A sprung lid covers the filter of a pool robot. This catch holds it shut, frees it when a thumb slides the catch forward, and snaps by itself when the lid is pushed down.

Datum: a flat seat, 3 mm thick; lengths from the free edge of the lid's tongue, positive toward the hinge.

- Tongue: 22 mm wide, top 2.8 mm above the seat. The lid's body begins at +5.4 mm. The hinge's axis is at +119.9 mm, 22.1 mm above the seat.
- Two slots in the seat, 8.4 mm wide, 7.7 mm to each side of the middle, from −18.1 to −5.1 mm. Their ends limit the travel to 5 mm.
- Spring: 6 mm across, axis 4 mm above the seat, 14.5 mm long at rest. It pushes toward the hinge from a fixed post that reaches from −19.9 to −17.5 mm, 7 mm wide and 7.5 mm high, with 2.4 N at rest and 6.4 N after 5 mm.
- The lid's springs lift the tongue with 0.6 N.
- Wet hands, sun, chlorinated water.
- 40,000 a year.

The catch slides on plastic thousands of times without grease, so it is acetal, in a UV-stabilised grade, because plain acetal chalks and cracks in the sun. It is injection moulded as a hollow block of 33 × 22 × 12 mm. The hollow covers the spring and its post.

A nose, 24 mm wide, reaches 3.7 mm over the tongue with 0.2 mm above it. The 5 mm travel therefore draws the nose 1.3 mm clear of the tongue. The tongue swings 0.6 mm forward as it rises past the nose, so the lid comes free with 0.7 mm to spare. At rest the nose still stops 1.7 mm short of the lid's body.

The block's outer walls narrow upward by 2°, but under the nose the lower mould half forms the rear wall. With the same draft as the rest, those 3 mm would make an undercut of 0.1 mm, so there the draft is reversed. The wall then leans 0.1 mm toward the tongue and stays 0.5 mm clear of it.

Above the nose a ramp rises at 55°. Pushing the lid down drives the catch back: with friction of 0.2 on ramp and seat, about 8.5 N of push overcomes the spring's full 6.4 N. The ramp ends in a ridge, 15.5 mm high, for the thumb, and three low ribs add grip.

Two posts pass through the slots and end 0.3 mm below the seat. Screws and washers close against the posts and not against the seat, so the catch stays free.

CAD program (build123d, mm):

```python
"""Lid button. z = 0 slides on the seat; the free edge of the lid's tongue is at y = -88.4, and the hinge lies toward +y."""

import math
from build123d import *

CUT, KEEP = Mode.SUBTRACT, Mode.INTERSECT
SIDES = (1, -1)
WALL, DRAFT = 3, 0.6
FAR = 300  # past the whole robot
PILOT = 3.3
LID_T = 2.8
BUTTON_W = 33
BUTTON_H = 12
BUTTON_FRONT = -111
BUTTON_REAR = -89
NOSE_W, RAMP_H, RAMP = 24, 15.5, 55
BUTTON_POSTS = [(s * 7.7, -97.5) for s in SIDES]


def lean(height, degrees=DRAFT):
    return abs(height) * math.tan(math.radians(degrees))


def drawn(outline, z0, z1, draft=DRAFT, mode=Mode.ADD):
    """Extrudes an outline from z0 to z1, narrowing by its draft."""
    solid = Solid.extrude(Pos(0, 0, z0) * outline, (0, 0, z1 - z0))
    if draft:
        walls = [f for f in solid.faces() if abs(f.normal_at().Z) < 0.5]
        solid = solid.draft(walls, Plane.XY.offset(z0), draft if z1 > z0 else -draft)
    add(solid, mode=mode)


def oblong(length, width, r=0.0, at=(0, 0)):
    with BuildSketch() as outline:
        with Locations(at):
            RectangleRounded(length, width, r) if r else Rectangle(length, width)
    return outline.face()


def block(length, width, z0, z1, r=0.0, at=(0, 0), draft=DRAFT, mode=Mode.ADD):
    """A drafted pad, rib or pocket, at its full size on z0."""
    drawn(oblong(length, width, r, at), z0, z1, draft, mode)


def peg(d, z0, z1, draft=DRAFT, mode=Mode.ADD):
    """A drafted boss or cored hole, at its full size on z0."""
    foot, h = Plane((0, 0, z0), x_dir=(1, 0, 0), z_dir=(0, 0, z1 - z0)), abs(z1 - z0)
    add(Solid.make_cone(d / 2, d / 2 - lean(h, draft), h, foot) if draft else Solid.make_cylinder(d / 2, h, foot), mode=mode)


def section(plane, corners, reach=FAR, mode=Mode.ADD):
    """Runs a polygon through, to both sides of its plane."""
    face = plane.offset(-reach) * Face(Wire.make_polygon(corners))
    add(Solid.extrude(face, plane.z_dir * 2 * reach), mode=mode)


length, middle = BUTTON_REAR - BUTTON_FRONT, (BUTTON_REAR + BUTTON_FRONT) / 2
catch, tip = LID_T + 0.2, BUTTON_REAR + 4.3
ramp = [(tip, catch + 0.7), (tip - lean(RAMP_H - catch - 0.7, 90 - RAMP), RAMP_H)]  # it starts well ahead of where the lid's tongue swings in
with BuildPart() as button:
    block(BUTTON_W, length, 0, BUTTON_H, 4, (0, middle), 2)
    chamfer(button.edges().group_by(Axis.Z)[-1], 1)
    section(Plane.YZ, [*ramp, (tip, RAMP_H)], mode=CUT)
    with BuildPart() as nose:  # its ramp rises into a ridge for the thumb
        section(Plane.YZ, [(BUTTON_REAR - 1, 0), (BUTTON_REAR, 0), (BUTTON_REAR + lean(catch, 2), catch),  # the lower mould half forms the wall under the nose, so its draft is reversed
                           (tip, catch), *ramp, (ramp[1][0] - 1.4, RAMP_H), (ramp[1][0] - 1.8, BUTTON_H - 1)], NOSE_W)
        block(NOSE_W, FAR, 0, RAMP_H + 1, at=(0, middle), mode=KEEP)
    block(BUTTON_W - 4.4, length - 4.4, 0, BUTTON_H - 2.2, 2, (0, middle), 2, CUT)
    with Locations(*BUTTON_POSTS):
        peg(8.1, BUTTON_H - 2, -WALL - 0.3)
        peg(PILOT + 0.1, -WALL - 0.3, BUTTON_H - 2.2, mode=CUT)
    with Locations((0, middle - 2.5)), GridLocations(1, 4, 1, 3):
        block(BUTTON_W - 10, 1.8, BUTTON_H, BUTTON_H + 0.8, draft=20)  # thumb grip

result = button.part
```
